An endoscope's steering knob needs a brake that a finger can put on and off. This lever screws along a fixed bush and presses a washer and a rubber ring against the knob.

Datum: the housing's face, height toward the knob.
- Bush thread: M14 x 1, brass, from height 1.6 mm upward.
- The washer's underside is at 6.5 mm with the brake on. Off, the lever must be 0.4 mm lower.
- The knob above is 58 mm across; the finger must reach the lever past its edge.
- The housing has an arc groove at 16 mm radius, 3.4 mm wide and 2.3 mm deep. Its ends must stop the lever at on and off, which also keeps it from unscrewing.
- A finger pushes with up to 20 N.
- Wet cleaning after each use; 25 a year.

With a 1 mm pitch, 0.4 mm of travel is 144° of turn, an easy sweep for one finger. Acetal runs on the brass thread without grease and stands washing, and at this volume the lever is tapped in plate and then milled out.

It is 4.5 mm thick, which leaves 2 mm above the housing with the brake on and 1.6 mm with it off. Round the thread it is a 26 mm disc. The arm is 9 mm wide and ends 36.5 mm from the centre, 7.5 mm past the knob's edge. Radii of 4 mm join arm and disc.

The stop is an M3 set screw in a tapped hole at 16 mm radius, its end standing in the groove. It can be set to height, and its tight thread in the acetal holds it. With the screw on its stop, 20 N at 32 mm bends the arm there with 0.32 N m, about 5.5 MPa.

The arm's place depends on where the thread starts. The groove fixes the lever's angle, so a lever tapped at random can stand up to 0.5 mm too high or too low at "on", more than the brake's whole 0.4 mm of travel, and the brake may then never grip or never free. The plate is therefore tapped before the arm is milled, and screwed onto its own housing's bush until its top is 6.5 mm above the face. It is 75 mm square with the thread in its middle, which leaves room for the arm at any angle. The arm and the stop screw's hole are marked out there, toward the groove's "on" end; 18° of error shifts the height by 0.05 mm. Each lever thus fits its own housing only, and a spare is sent as a tapped plate, to be marked out the same way.

CAD program (FreeCAD, mm):

```python
"""Brake lever. Screws along the bush, and presses a washer and a rubber ring against the up/down knob.
Z runs along the knob's axis toward the knob; the housing's face is at Z = 20."""

import math

import FreeCAD as App
import Part
from FreeCAD import Vector

BRAKE_Y = 22
UD_Y = 29
BUSH_THREAD = 14
WASHER_T = 1
BRAKED = 1.5
LEVER_PIN_R = 16
WASHER_Y = UD_Y - BRAKED - WASHER_T

HEAD_R = 13
ARM_R = 9 / 2
ARM_END = -32
FILLET_R = 4

# centre of the fillet between the head and the arm, and the ends and middle of its arc
fx = ARM_R + FILLET_R
fy = -math.sqrt((HEAD_R + FILLET_R) ** 2 - fx ** 2)
hx = fx * HEAD_R / (HEAD_R + FILLET_R)
hy = fy * HEAD_R / (HEAD_R + FILLET_R)
angle = (math.pi + math.atan2(-fy, -fx)) / 2
mx = fx + FILLET_R * math.cos(angle)
my = fy + FILLET_R * math.sin(angle)


def p(x, y):
    return Vector(x, y, BRAKE_Y)


outline = Part.Wire([
    Part.Arc(p(-hx, hy), p(0, HEAD_R), p(hx, hy)).toShape(),
    Part.Arc(p(hx, hy), p(mx, my), p(ARM_R, fy)).toShape(),
    Part.LineSegment(p(ARM_R, fy), p(ARM_R, ARM_END)).toShape(),
    Part.Arc(p(ARM_R, ARM_END), p(0, ARM_END - ARM_R), p(-ARM_R, ARM_END)).toShape(),
    Part.LineSegment(p(-ARM_R, ARM_END), p(-ARM_R, fy)).toShape(),
    Part.Arc(p(-ARM_R, fy), p(-mx, my), p(-hx, hy)).toShape(),
])
thickness = WASHER_Y - BRAKE_Y
part = Part.Face(outline).extrude(Vector(0, 0, thickness))
part = part.cut(Part.makeCylinder(BUSH_THREAD / 2, thickness, p(0, 0)))  # tapped first; the arm and the stop screw's hole are marked out from it on the housing's bush
part = part.cut(Part.makeCylinder(3 / 2, thickness, p(0, -LEVER_PIN_R)))

result = part
Part.show(result)
```
